Design the lower cover of a self-driving sign, 200 a year. Datum: the floor at the plan's middle, nose toward −y.

The plan is 572 × 770, corners R75, front bowed R1500. The cover reaches from 22 high to 245, where an upper cover meets it. It is lowered onto a steel plate at 242 and held by M4 screws in 6 mm sleeves at x ±259 (y −260, −90, 100, 290), ±90 (y −355) and ±130 (y 358).

Ahead of y −52, everything below 150 belongs to a lidar and a separate nose. The rear takes a flush panel, 380 × 175, from 35 up. Two 62 mm recessed cups sit at z 150: right side y 215, left side y 160. Corner lights, 18 high, are centred on the joint and need 14 mm of depth, from x ±140 round to y ±245.

Indoors, 5 to 40 °C.

A tub this large, 200 times a year, suits sheet forming: ABS drawn with a plug into a hollow tool to a 3 mm wall, routed, then painted white. The tub has 2.4 times the area of its mouth, 1.02 against 0.43 m², so the wall takes 3 × 2.4 = 7.2 mm of sheet on average. 8 mm sheet leaves a little for the corners, which thin most. The walls lean in 1.05° toward the top so that it leaves the tool.

At the joint the wall turns in as one half of a V groove, 12 mm deep, and runs on as a flange to 38 mm inside the outline. The flange lies on the steel plate and stiffens the rim. Half of each light's notch is routed through the bend, and parts wall and flange for about 240 mm at each corner. There the wall's own curve and the light, glued to its edge, stiffen the rim.

ABS outgrows steel by about 80 × 10⁻⁶ × 389 × 20 = 0.6 mm at the farthest screw. The holes are therefore 7.5 mm round the 6 mm sleeves, 0.75 mm free each way.

The front is cut away below 150 behind an R15 corner, and the panel's window has 0.5 mm all round. An R2 blend softens the edges of the slot and of both round openings.

The model, in CadQuery:

```python
"""Lower shell."""

import math
import cadquery as cq

LENGTH = 770
WIDTH = 572
CORNER_R, BOW_R = 75, 1500
SKIRT = 22
CEILING = 150
SEAM = 245
WALL = 3
SHELL_DRAFT = 1.05
GROOVE_H, GROOVE_DEPTH, GROOVE_R = 24, 12, 7
FLANGE = 38  # from the outline to the inner edge of the shells' flanges
SLOT_END = -52
SLOT_END_R = 15
JOINT_GAP = 0.5
SHELL_HOLE = 7.5
BOW_Y = BOW_R - LENGTH / 2
CORNER_X, REAR_Y = WIDTH / 2 - CORNER_R, LENGTH / 2 - CORNER_R
FRONT_Y = BOW_Y - math.sqrt((BOW_R - CORNER_R) ** 2 - CORNER_X**2)
BOW_ANGLE = math.degrees(math.asin(CORNER_X / (BOW_R - CORNER_R)))
BOW_HALF = BOW_R * math.sin(math.radians(BOW_ANGLE))
LIGHT_X = 140
LIGHT_Y = 245
LIGHT_H = 18
LIGHT_NOTCH = 14
STOP_Y = 215
STOP_Z = 150
CUP_D = 62
RIM_R = 2
RELEASE_Y = 160
PANEL_W = 380
PANEL_V = (35, 210)
PANEL_R = 10


def both(points):
    """The points and their mirror images across the centre line."""
    return [(s * x, y) for s in (1, -1) for x, y in points]


SHELL_SCREWS = both([(259, y) for y in (-260, -90, 100, 290)] + [(90, -355), (130, 358)])


def beside(points, gap):
    """The corners of the path that runs a gap to the left of this one."""
    spots = [cq.Vector(*p) for p in points]
    ways = [(b - a).normalized() for a, b in zip(spots, spots[1:])]
    corners = []
    for k in range(1, len(ways)):
        turn = ways[k - 1].cross(ways[k]).z
        p = spots[k] + (ways[k] - ways[k - 1]) * (gap / turn)
        corners.append((p.x, p.y))
    return corners


def shell_out(z):
    return (SKIRT - z) * math.tan(math.radians(SHELL_DRAFT))


SHELL_PROFILE = [(0, SKIRT), (shell_out(SEAM - GROOVE_H / 2), SEAM - GROOVE_H / 2), (-GROOVE_DEPTH, SEAM), (-FLANGE, SEAM)]
LEAN = math.radians(SHELL_DRAFT)


def wall_section():
    """The wall and its flange, as (outward, z) from the body's outline."""
    outer, inner = SHELL_PROFILE[1:3], beside(SHELL_PROFILE, WALL)
    points = [*SHELL_PROFILE, (-FLANGE, SEAM - WALL), *reversed(inner), (-WALL / math.cos(LEAN), SKIRT)]
    section = cq.Sketch().polygon([*points, points[0]])
    for corners, r in ((outer, GROOVE_R), (inner, GROOVE_R - WALL)):
        for u, z in corners:
            section = section.vertices(cq.NearestToPointSelector((u, z, 0))).fillet(r).reset()
    return section


def bow_y(x, inset):
    return BOW_Y - math.sqrt((BOW_R - inset) ** 2 - x * x)


def light_notches(short=4):
    """The four notches that take the lights."""
    inset = LIGHT_NOTCH / 2
    x, r = WIDTH / 2 - inset, CORNER_R - inset
    base = cq.Workplane("XY", origin=(0, 0, SEAM - LIGHT_H / 2))
    rear = (
        base.moveTo(x, LIGHT_Y + short)
        .lineTo(x, REAR_Y)
        .tangentArcPoint((CORNER_X, REAR_Y + r), relative=False)
        .lineTo(LIGHT_X + short, REAR_Y + r)
        .offset2D(LIGHT_NOTCH / 2)
        .extrude(LIGHT_H / 2 + 1)
    )

    y = bow_y(LIGHT_X, inset)
    slope = (bow_y(BOW_HALF, inset) - y) / (BOW_HALF - LIGHT_X)
    angle = math.atan(slope)
    corner_y = y + slope * (x - LIGHT_X)
    reach = r * math.tan((math.pi / 2 - angle) / 2)  # from the sharp corner to the ends of its arc
    front = (
        cq.Workplane("XY", origin=(0, 0, SEAM - LIGHT_H / 2))
        .moveTo(LIGHT_X + short, y + slope * short)
        .lineTo(x - reach * math.cos(angle), corner_y - reach * math.sin(angle))
        .tangentArcPoint((x, corner_y + reach), relative=False)
        .lineTo(x, -LIGHT_Y - short)
        .offset2D(LIGHT_NOTCH / 2)
        .extrude(LIGHT_H / 2 + 1)
    )
    left = rear.union(front)
    return left.union(left.mirror("YZ"))


# the wall, carried round the body's outline: a bowed front, round corners
section = wall_section()
flank = cq.Workplane("XZ", origin=(WIDTH / 2, REAR_Y, 0)).placeSketch(section).extrude(REAR_Y - FRONT_Y)
rear_corner = (
    cq.Workplane("XZ", origin=(WIDTH / 2, REAR_Y, 0))
    .placeSketch(section)
    .revolve(90, (-CORNER_R, 0, 0), (-CORNER_R, 1, 0))
)
front_corner = (
    cq.Workplane("XZ", origin=(WIDTH / 2, FRONT_Y, 0))
    .placeSketch(section)
    .revolve(90 - BOW_ANGLE, (-CORNER_R, 0, 0), (-CORNER_R, -1, 0))
)
rear = cq.Workplane("YZ", origin=(-CORNER_X, LENGTH / 2, 0)).placeSketch(section).extrude(2 * CORNER_X)
front = (
    cq.Workplane(cq.Plane(origin=(0, -LENGTH / 2, 0), xDir=(0, -1, 0), normal=(-1, 0, 0)))
    .placeSketch(section)
    .revolve(2 * BOW_ANGLE, (-BOW_R, 0, 0), (-BOW_R, 1, 0))
    .rotate((0, BOW_Y, 0), (0, BOW_Y, 1), -BOW_ANGLE)
)
side = flank.union(rear_corner).union(front_corner)
shell = side.union(rear).union(side.mirror("YZ")).union(front)

shell = shell.cut(light_notches())

# what the lower shell leaves open at the front, seen from the side
slot_mouth = (
    cq.Workplane("YZ", origin=(-WIDTH, 0, 0))
    .moveTo(SLOT_END, 0)
    .lineTo(SLOT_END, CEILING - SLOT_END_R)
    .tangentArcPoint((SLOT_END - SLOT_END_R, CEILING), relative=False)
    .lineTo(-LENGTH / 2 - 10, CEILING)
    .lineTo(-LENGTH / 2 - 10, 0)
    .close()
    .extrude(2 * WIDTH)
)
shell = shell.cut(slot_mouth)

window = (
    cq.Workplane("XY")
    .box(PANEL_W + 2 * JOINT_GAP, 24, PANEL_V[1] - PANEL_V[0] + 2 * JOINT_GAP)
    .edges("|Y")
    .fillet(PANEL_R + JOINT_GAP)
    .translate((0, LENGTH / 2, sum(PANEL_V) / 2))
)
shell = shell.cut(window)

stop_cup = cq.Workplane("YZ", origin=(10 - WIDTH / 2, STOP_Y, STOP_Z)).circle(CUP_D / 2).extrude(-20)
release_cup = cq.Workplane("YZ", origin=(10 + WIDTH / 2, RELEASE_Y, STOP_Z)).circle(CUP_D / 2).extrude(-20)
shell = shell.cut(stop_cup).cut(release_cup)

rim_x = WIDTH / 2 + shell_out(CEILING)
mouth_y = (FRONT_Y + SLOT_END - SLOT_END_R) / 2
rims = [
    shell.edges(cq.NearestToPointSelector(p)).val()
    for p in (
        (-rim_x, mouth_y, CEILING),  # the blend runs on round the whole slot
        (rim_x, mouth_y, CEILING),
        (-rim_x, STOP_Y, STOP_Z),
        (rim_x, RELEASE_Y, STOP_Z),
    )
]
shell = shell.newObject(rims).fillet(RIM_R)

screw_holes = cq.Workplane("XY", origin=(0, 0, SEAM)).pushPoints(SHELL_SCREWS).circle(SHELL_HOLE / 2).extrude(-WALL)
shell = shell.cut(screw_holes)

result = shell
```
